A large robot turns on a hollow gear reducer, and its cables rise through the middle. This part guides them and keeps them apart from the gear grease. Heights count upward from the underside of a fixed steel sheet, 1.9 mm thick, below the reducer.

- Mount from below, against the sheet. Four M6 threads lie behind it on a 128 mm circle. The sheet's own holes are 106.6 mm in the middle and 6.6 mm at the threads.
- The reducer's bore is 106 mm from height 1.9 to 197; above 137 it belongs to a gear that turns. The reducer is lined up only when its screws are drawn. No grease may run down this bore.
- A lip seal for a 100 mm shaft sits at 212 to 224. It turns round the part, 180 degrees each way at 100 deg/s.
- Free way for cables: at least 85 mm.
- Below the sheet, a hose fitting begins 76 mm from the axis.
- Load: only the drag of the cables and of the seal.
- 1,500 a year.

The part is a flanged tube that must seal twice: still in the reducer's bore, and running under the lip seal. I turn it from C45 hollow bar, so both sealing diameters are cut true to each other. Turning leaves a spiral that pumps grease past a lip, so the face under the lip must then be plunge-ground, to Ra 0.2 to 0.8 µm.

The upper tube is 100 mm outside for the lip and 90 mm inside, which leaves a 5 mm wall and clears the cables. It ends 11 mm above the seal, and its last 7.5 mm are a cone from 100 down to 94.5 mm, with the edges polished smooth. A 0.5 mm chamfer alone would leave this end 99 mm across, 4.5 mm too wide for the lip to slip over unhurt. The bore's edges would chafe the cables if they too were broken by only 0.5 mm. So they are rounded, by 3 mm at the flange and by 1.5 mm at the top, where the cone leaves a wall of 2.25 mm. Below, a spigot of 105.8 mm enters the 106 mm bore; the 0.2 mm of play lets the reducer find its own place. A groove in the spigot, 101.2 mm at its floor, squeezes a 3 mm O-ring by a fifth and stops the grease.

The flange is 144 mm across, so it stays inside the hose fitting, and 8 mm thick, with four 6.6 mm holes. No step above it is wider than the bore, so the tube slides in from below. But the O-ring stands out to 107.2 mm, 0.6 mm more than the sheet's hole, whose edge can cut it. So I ask the sheet's designer to open that hole to 109 mm, which clears the ring by 0.9 mm all round; the tube must not go in before that is done.

The part in build123d (millimetres):

```python
"""Cable tube. z counts from the robot's foot: the sheet's underside, height 0 in the brief, lies at z = 243.1."""

import math
from functools import cache
from typing import NamedTuple
from build123d import *

X, Y, Z = Vector(1, 0, 0), Vector(0, 1, 0), Vector(0, 0, 1)  # the robot's left, its rear, up
HOME = Location()


class Seat(NamedTuple):
    """A milled ring whose floor lies at each spot. fit names the wall that locates something: "bore" or "spigot"; a "groove" is plunged into a spigot."""
    name: str
    spots: list
    way: Vector
    outer: float
    inner: float
    height: float
    fit: str = ""


class Flat(NamedTuple):
    """A milled rectangle whose floor lies at the spot. It is open at both ends of its length, or of its width (crosswise), unless its corners are round."""
    name: str
    spot: Vector
    way: Vector
    length: float
    width: float
    height: float
    corner: float = 0
    crosswise: bool = False


class Holes(NamedTuple):
    """Holes that enter at the spots; way points out of the metal. kind: "drill", "tap", "ream" or "sink" (flat floor)."""
    name: str
    spots: list
    way: Vector
    d: float
    depth: float
    kind: str = "drill"
    fine: float = 0
    countersink: float = 0
    through: float = 0  # how far a tap drill goes on

    @property
    def pitch(self):
        return self.fine or PITCH[self.d]

    @property
    def drill(self):
        return round(self.d - self.pitch + 0.01, 1) if self.kind == "tap" else self.d

    @property
    def drilled(self):
        return (self.through or self.depth + 3 * self.pitch) if self.kind == "tap" else self.depth


class Turned(NamedTuple):
    """A piece round z: the (diameter, z) corners of its outside and its bore, from the low end up. A third size rounds that corner."""
    outside: list
    inside: list = ()
    chamfer: float = 0.5


class Ring(NamedTuple):
    """A bearing, seal or washer."""
    bore: float
    outside: float
    width: float


class ORing(NamedTuple):
    """It lies in a spigot's groove at z, and is squeezed by a fifth against the bore."""
    bore: float
    cord: float
    z: float

    @property
    def groove(self):
        """Diameter, from, to; the ring fills 85% of it at most."""
        half = (self.cord + 0.5) / 2
        return self.bore - 1.6 * self.cord, self.z - half, self.z + half

    def grooved(self, spigot):
        """The two steps of a spigot that end with the groove."""
        floor, start, end = self.groove
        return (spigot, start), (floor, end)


def steps(start, *lengths):
    """Corners of a stepped shaft or bore from (diameter, end) cylinders and (diameter, diameter, end) cones."""
    corners = []
    for *diameters, end in lengths:
        corners += [c for c in ((diameters[0], start), (diameters[-1], end)) if c not in corners[-1:]]
        start = end
    return corners


def on(point, way):
    """The plane through a point that faces along way."""
    way = Vector(way).normalized()
    return Plane(point, x_dir=Y if abs(way.X) > 0.999 else X - way * way.X, z_dir=way)


def at(point, way=Z, turn=0):
    return Location(on(point, way)) * Rot(0, 0, turn)


def polar(radius, angle):
    return radius * math.cos(math.radians(angle)), radius * math.sin(math.radians(angle))


def bolt_circle(centre, way, diameter, count, start=0):
    return [on(centre, way).from_local_coords(polar(diameter / 2, start + 360 * k / count)) for k in range(count)]


LEAD_IN = 0.8
WIDE_PLAY = 0.2
DRILL_POINT = 0.3  # of the diameter
PITCH = {3: 0.5, 4: 0.7, 5: 0.8, 6: 1, 8: 1.25, 10: 1.5, 12: 1.75, 16: 2, 20: 2.5}
CLEAR = {3: 3.4, 4: 4.5, 5: 5.5, 6: 6.6, 8: 9, 10: 11, 12: 13.5, 16: 17.5, 20: 22}
MEMBRANE = 1.9
MEMBRANE_CROWN = 245
R1_BORE = 106
CROWN = MEMBRANE_CROWN - MEMBRANE
TUBE_SEAL, GUIDE_CIRCLE, GUIDE_FLANGE = Ring(100, 120, 12), 128, 8
LIP_CONE, BORE_ROUNDS = (94.5, 7.5), (3, 1.5)  # the cone that the seal's lip slips over: end diameter, length; the bore's edges at flange and top, rounded for the cables
TUBE_RING = ORing(R1_BORE, 3, MEMBRANE_CROWN + 10)
CABLE_TUBE = Turned(steps(CROWN - GUIDE_FLANGE, (144, CROWN), *TUBE_RING.grooved(R1_BORE - WIDE_PLAY), (R1_BORE - WIDE_PLAY, TUBE_RING.z + 8), (TUBE_SEAL.bore, 478 - LIP_CONE[1]), (TUBE_SEAL.bore, LIP_CONE[0], 478)),
                    [(90, CROWN - GUIDE_FLANGE, BORE_ROUNDS[0]), (90, 478, BORE_ROUNDS[1])], 0.5)
CABLE_TUBE_CUTS = [Holes("flange screws", bolt_circle(Z * (CROWN - GUIDE_FLANGE), -Z, GUIDE_CIRCLE, 4), -Z, CLEAR[6], GUIDE_FLANGE + 1)]


def outline(corners):
    """A face from its corners, (u, v) or (u, v, radius)."""
    with BuildSketch() as sketch:
        Polygon(*(corner[:2] for corner in corners), align=None)
        for u, v, *radius in corners:
            if any(radius):
                fillet(sketch.vertices().sort_by_distance((u, v, 0))[0], radius[0])
    return sketch.sketch


def rounded(width, length, corner, centre=(0, 0)):
    with BuildSketch() as sketch:
        with Locations(centre):
            if 2 * corner == min(width, length):
                SlotOverall(max(width, length), 2 * corner, rotation=0 if width > length else 90)
            elif corner:
                RectangleRounded(width, length, corner)
            else:
                Rectangle(width, length)
    return sketch.sketch


def prism(profile, plane, start, end):
    with BuildPart() as solid:
        with BuildSketch(plane.offset(start)):
            add(profile)
        extrude(amount=end - start)
    return solid.part


def revolved(corners, place=HOME):
    """A solid round the place's z, from corners (radius, z) or (radius, z, corner radius)."""
    with BuildPart() as solid:
        with BuildSketch(Plane.XZ):
            add(outline(corners))
        revolve(axis=Axis.Z)
    return solid.part.moved(place)


def chamfered(corners, size):
    """A counter-clockwise section with its square outside corners broken, where both edges have room for it."""
    points, result = [Vector(corner[:2]) for corner in corners], []
    for given, before, corner, after in zip(corners, points[-1:] + points, points, points[1:] + points[:1]):
        ways = [(end - corner).normalized() for end in (before, after)]
        room = min((end - corner).length for end in (before, after))
        if size and len(given) == 2 and corner.X and ways[1].cross(ways[0]).Z > 0.99 and room >= 2.2 * size:
            result += [tuple(corner + way * size)[:2] for way in ways]
        else:
            result.append(given)
    return result


def section(blank):
    """The (radius, z) corners of a turned piece: up the outside, down the bore."""
    low, high = blank.outside[0][1], blank.outside[-1][1]
    bore = list(blank.inside)
    if not bore or bore[0][1] > low:
        bore = list(dict.fromkeys([(0, low), (0, bore[0][1] if bore else high), *bore]))
    return chamfered([(diameter / 2, *rest) for diameter, *rest in blank.outside + bore[::-1]], blank.chamfer)


def turned(blank):
    return revolved(section(blank))


def seat_cutter(seat):
    inner, outer, top = seat.inner / 2, seat.outer / 2, seat.height
    rim = [(outer, top - LEAD_IN), (outer + LEAD_IN, top)] if seat.fit == "bore" else [(outer, top)]
    hub = [(inner - LEAD_IN, top), (inner, top - LEAD_IN)] if seat.fit == "spigot" else [(inner, top)]
    return revolved([(inner, 0), (outer, 0), *rim, *hub])


def hole_cutter(holes):
    radius, core = holes.d / 2, holes.drill / 2
    below = [(core, -holes.drilled), (core, -holes.depth)] if holes.kind == "tap" else []
    point = 0 if holes.kind == "sink" else DRILL_POINT * holes.drill
    mouth = [(radius, radius - holes.countersink / 2), (holes.countersink / 2 + 2, 2)] if holes.countersink else [(radius, 2)]
    return revolved([(0, -holes.drilled - point), *below, (radius, -holes.depth), *mouth, (0, 2)])


def cutters(cut):
    if isinstance(cut, Flat):
        return [prism(rounded(cut.length, cut.width, cut.corner), on(cut.spot, cut.way), 0, cut.height)]
    cutter = seat_cutter(cut) if isinstance(cut, Seat) else hole_cutter(cut)
    return [cutter.moved(at(spot, cut.way)) for spot in cut.spots]


def machine(cuts):
    """Takes flats, seats and holes out of the piece that is being built."""
    for kind in (Flat, Seat, Holes):
        solids = [solid for cut in cuts if isinstance(cut, kind) for solid in cutters(cut)]
        if solids:
            add(solids, mode=Mode.SUBTRACT)


def machined(blank, cuts=()):
    with BuildPart() as piece:
        add(turned(blank))
        machine(cuts)
    return piece.part


@cache
def make_cable_tube():
    return machined(CABLE_TUBE, CABLE_TUBE_CUTS)


result = make_cable_tube()
```
